- Carries a robot's table, 9.4 kg loaded, along y at 600 mm/s; end stops take about 500 N.
- Datum: on the steel floor's top, midway across it and 301 behind its front edge; x right, y rear, z up. Room: y -268 to 328.
- Floor: M6 threads at x ±66, y -240, -60, 120, 300; 6 mm dowels at x 66, y -200 and 260.
- Two 15 mm rails, 510 long, x ±28.5, on z 77; M4 every 60 from y -187.5 to 292.5. Their blocks reach x ±45.5.
- Saddle passes at z 101.
- Motor below at y -230: 38.1 pilot, M4 on a 47.14 square.
- Belt idler's plate, 17 wide, about y 302; slides along y under 70 N; M4 at y 274.5 and 284.5.
- Home switch: M3, y -181 and -187; lead at -173.5.
- Stop posts: M4 from below, x ±38, y -262 and 322.
- Deck sheets rest at z 96.5; M3, x ±54, y -240, 30, 300.
- Cables cross at y -100 and 200, z 35.
- 300 a year.

Rails, decks and floor all want a long, constant shape, and 300 beds use 178 m of it a year, so I extrude it in 6063: a trough on two 6 mm legs with feet. The trough's floor is 8 mm, which gives the M4 rail screws 1.7 diameters of thread. Its walls stand 4.5 mm outside the blocks, carry the decks and stay 4.5 mm under the saddle.

An extrusion isn't flat enough for rails, so their seat is milled. The same set-up cuts the rail holes, two dowel holes that align one rail, and a groove 17.2 wide and 2 deep that keeps the idler's plate straight while it is tensioned.

In the right foot, the rear dowel has a round hole and the front one a slot 6.04 x 8. Aluminium grows 0.005 mm a kelvin more than steel over their 460 mm, and the slot lets it. Each leg has two 22 mm holes for the cables.

The part in build123d (millimetres):

```python
"""Y bed."""

import math
from build123d import *

PITCH = {3: 0.5, 4: 0.7, 5: 0.8, 6: 1.0, 8: 1.25, 12: 1.0, 16: 1.0}  # M12 and M16 are fine threads
CLEAR = {3: 3.4, 4: 4.5, 5: 5.5, 6: 6.6}
CBORE = {3: (6.5, 3.2), 4: (8, 4.4)}  # diameter, depth
DOWEL_FIT = 0.02
BASE_Z = 30
DECK_Z = 138
DECK_Y = (-268, 328)
PANEL_T = 2
DECK_T = 1.5
PLATE_T = 8
PLATE_Z = BASE_Z + PANEL_T
FLOOR_Z = PLATE_Z + PLATE_T
DECK_X = (50, 246)
RAIL_FLANGE = 6
BED_BOLT_X = 66
BOLT_Y = (-240, -60, 120, 300)
FRAME_DOWEL_Y = (-200, 260)
DOWEL_SLOT = (6.04, 8)  # for the front dowel, in the right foot: width, length
DECK_SCREW_X, DECK_SCREW_Y = 54, (-240, 30, 300)
BED_T = 8
RAIL_W = 15
RAIL_PITCH = 60
RAIL_Y = 28.5
BLOCK_L = 40
BLOCK_X = 33
LONG_RAIL = (-255, 255)
RAIL_PIN_Y = RAIL_Y - RAIL_W / 2 - 2
RAIL_PIN_IN = 15
BIG_MOTOR = dict(side=57, length=56, pilot=38.1, square=47.14, thread=4, shaft=8, reach=32)  # NEMA 23
TENSIONER_W = 17
TENSIONER_SCREWS = (18, 28)
GROOVE_X, GROOVE_W, GROOVE_DEEP, GROOVE_R = (-35, 50), TENSIONER_W + 0.2, 2, 5  # guides the tensioner, and is open at the bed's end
SWITCH_PAST = 26
SWITCH_Y = 0
SWITCH_HOLES = (7.5, 13.5)
LEAD_D = 5.5
BUFFER_D = 10
BUFFER_Y = 41.5
BUFFER_GAP = 1
SPACER_SEAT_D = 9
STROKE = 400
Y_SEAT, BED_X, LEG_T = 117, 58, 6
LEG_WAY_Y, LEG_WAY_Z, LEG_WAY_D = (-100, 200), 75, 22  # cable ways through the bed's legs
END_T = 2
POST_T = 8
POST_BOLT_X = 38
TABLE_Y = 68
Y_MIDDLE = 52.5  # of the table's stroke, which ends as far to the rear as the bed allows
X, Y, Z = Vector(1, 0, 0), Vector(0, 1, 0), Vector(0, 0, 1)
Y_DRIVE = dict(name="y", frame=Plane((0, 0, Y_SEAT), -Y, Z).location, motor=230, idler=-302.5, rail=-Y_MIDDLE, rails=(-RAIL_Y, RAIL_Y), ends=LONG_RAIL,
               at=-TABLE_Y, limits=(-Y_MIDDLE - STROKE / 2, -Y_MIDDLE + STROKE / 2), on="frame", moves="table")
ADD, CUT = Mode.ADD, Mode.SUBTRACT


def point(frame, at):
    return (frame * Pos(at)).position


def direction(frame, way):
    return point(frame, way) - frame.position


def seat(at, way):
    """A place whose z axis points along way."""
    return Plane(origin=at, z_dir=way).location


def grid(w, h, x=0, y=0):
    return [(x + i * w / 2, y + j * h / 2) for i in (-1, 1) for j in (-1, 1)]


def outline(corners):
    """A face within corners (x, y) or (x, y, radius)."""
    spots, edges, ends = [Vector(c[0], c[1]) for c in corners], [], []
    for k, (corner, here) in enumerate(zip(corners, spots)):
        back, on = (spots[k - 1] - here).normalized(), (spots[(k + 1) % len(spots)] - here).normalized()
        radius, half = (corner[2] if len(corner) > 2 else 0), math.radians(back.get_angle(on)) / 2
        ends.append((here + back * radius / math.tan(half), here + on * radius / math.tan(half)))
        if radius:
            edges.append(Edge.make_three_point_arc(ends[-1][0], here + (back + on).normalized() * radius * (1 / math.sin(half) - 1), ends[-1][1]))
    edges += [Edge.make_line(a[1], b[0]) for a, b in zip(ends, ends[1:] + ends[:1]) if (a[1] - b[0]).length > 1e-6]
    return Face(Wire.combine(edges)[0])


def rectangle(xs, ys, radius=0):
    return [(xs[0], ys[0], radius), (xs[1], ys[0], radius), (xs[1], ys[1], radius), (xs[0], ys[1], radius)]


def mirrored(half):
    """The corners of a symmetric outline, from those right of x = 0."""
    return [*half, *[(-c[0], *c[1:]) for c in reversed(half)]]


def prism(corners, axis, span, mode=ADD):
    """Extrudes an outline over span along "x" (corners are y, z), "y" (x, z) or "z" (x, y)."""
    plane, way = {"x": (Plane.YZ, X), "y": (Plane.XZ, Y), "z": (Plane.XY, Z)}[axis]
    extrude(Pos(way * span[0]) * plane.location * outline(corners), amount=abs(span[1] - span[0]), dir=way * (span[1] - span[0]), mode=mode)


def about(size, middle=0):
    return middle - size / 2, middle + size / 2


def holes(spots, way, d, depth):
    """Holes from spots on a face that looks along way. At a screw's own diameter they are tapped."""
    with Locations([seat(at, way) for at in spots]):
        Cylinder(d / 2, depth, align=(Align.CENTER, Align.CENTER, Align.MAX), mode=CUT)


def tapped(spots, way, m, screw):
    """Blind threads for a screw that goes in so far, with the tap's and the drill's run-out."""
    run_out = round(1.5 * PITCH[m] + 0.15, 1)
    holes(spots, way, m, screw + run_out)
    holes(spots, way, m - PITCH[m], screw + 2 * run_out)


def counterbored(spots, way, m, depth):
    holes(spots, way, CLEAR[m], depth)
    holes(spots, way, *CBORE[m])


def dowelled(spots, way, d, depth, pressed=False):
    """Reamed holes for dowels."""
    holes(spots, way, d - DOWEL_FIT if pressed else d + DOWEL_FIT, depth)


def foot_dowelled(x, z):
    """In a foot that stands on z: the rear dowel's reamed hole sets its place, and the front dowel's slot only its heading."""
    (front, rear), (width, length) = FRAME_DOWEL_Y, DOWEL_SLOT
    dowelled([(x, rear, z)], -Z, 6, RAIL_FLANGE)
    prism(rectangle(about(width, x), about(length, front), width / 2), "z", (z, z + RAIL_FLANGE), CUT)


def rail_holes(ends):
    return [RAIL_PITCH * k for k in range(-4, 5) if ends[0] < RAIL_PITCH * k < ends[1]]


def bed_spots(drive):
    """Where a drive's parts are screwed to its bed, in the drive's frame."""
    reach = BLOCK_X + BLOCK_L / 2 + BUFFER_GAP + BUFFER_D / 2
    switch = drive["limits"][1] + SWITCH_PAST
    return dict(rails=[(drive["rail"] + x, y) for y in drive["rails"] for x in rail_holes(drive["ends"])],
                motor=grid(BIG_MOTOR["square"], BIG_MOTOR["square"], drive["motor"]),
                tensioner=[(drive["idler"] + x, 0) for x in TENSIONER_SCREWS],
                switch=[(switch + x, SWITCH_Y) for x in SWITCH_HOLES], lead=[(switch, SWITCH_Y)],
                pins=[(drive["rail"] + x, RAIL_PIN_Y) for x in (drive["ends"][0] + RAIL_PIN_IN, drive["ends"][1] - RAIL_PIN_IN)],
                buffers=[(drive["limits"][0] - reach, BUFFER_Y), (drive["limits"][1] + reach, BUFFER_Y)])


def bed_holes(drive, origin):
    """Cuts a drive's holes into its bed, which stands at origin."""
    frame = origin.inverse() * drive["frame"]
    spots, up = {k: [point(frame, at) for at in v] for k, v in bed_spots(drive).items()}, direction(frame, Z)
    holes(spots["rails"] + spots["tensioner"], up, 4, BED_T)
    holes(spots["switch"], up, 3, BED_T)
    dowelled(spots["pins"], up, 4, BED_T, pressed=True)
    holes(spots["lead"], up, LEAD_D, BED_T)
    counterbored(spots["motor"], up, 4, BED_T)
    holes([point(frame, (drive["motor"], 0))], up, BIG_MOTOR["pilot"] + 0.1, BED_T)
    extrude(frame * Pos(drive["idler"], 0) * outline(rectangle(GROOVE_X, about(GROOVE_W), GROOVE_R)), amount=GROOVE_DEEP, dir=-up, mode=CUT)
    if drive.get("braked"):
        holes(spots["buffers"], up, 4, BED_T)
        holes(spots["motor"], up, SPACER_SEAT_D, CBORE[4][1])


BED_Y = (DECK_Y[0] + END_T, DECK_Y[1] - END_T)
POST_Y = (BED_Y[0] + POST_T / 2, BED_Y[1] - POST_T / 2)


def y_bed_section(stock=0):
    """A trough for the rails, on two legs with feet; stock stays on the rails' seat for the mill."""
    floor, rim = Y_SEAT - FLOOR_Z, DECK_Z - DECK_T - FLOOR_Z
    return mirrored([(BED_X - LEG_T, floor - BED_T, 2), (BED_X - LEG_T, 0), (BED_BOLT_X + 7, 0), (BED_BOLT_X + 7, RAIL_FLANGE, 1), (BED_X, RAIL_FLANGE, 2),
                     (BED_X, rim), (DECK_X[0], rim), (DECK_X[0], floor + stock)])


with BuildPart() as bed:
    prism(y_bed_section(), "y", BED_Y)
    bed_holes(Y_DRIVE, Pos(0, 0, FLOOR_Z))
    holes([(side * BED_BOLT_X, y, RAIL_FLANGE) for side in (-1, 1) for y in BOLT_Y], Z, CLEAR[6], RAIL_FLANGE)
    foot_dowelled(BED_BOLT_X, 0)
    holes([(side * POST_BOLT_X, y, Y_SEAT - FLOOR_Z) for side in (-1, 1) for y in POST_Y], Z, CLEAR[4], BED_T)
    tapped([(side * DECK_SCREW_X, y, DECK_Z - DECK_T - FLOOR_Z) for side in (-1, 1) for y in DECK_SCREW_Y], Z, 3, 6.5)
    for side in (-1, 1):
        holes([(side * BED_X, y, LEG_WAY_Z - FLOOR_Z) for y in LEG_WAY_Y], X * side, LEG_WAY_D, LEG_T)

result = bed.part
```
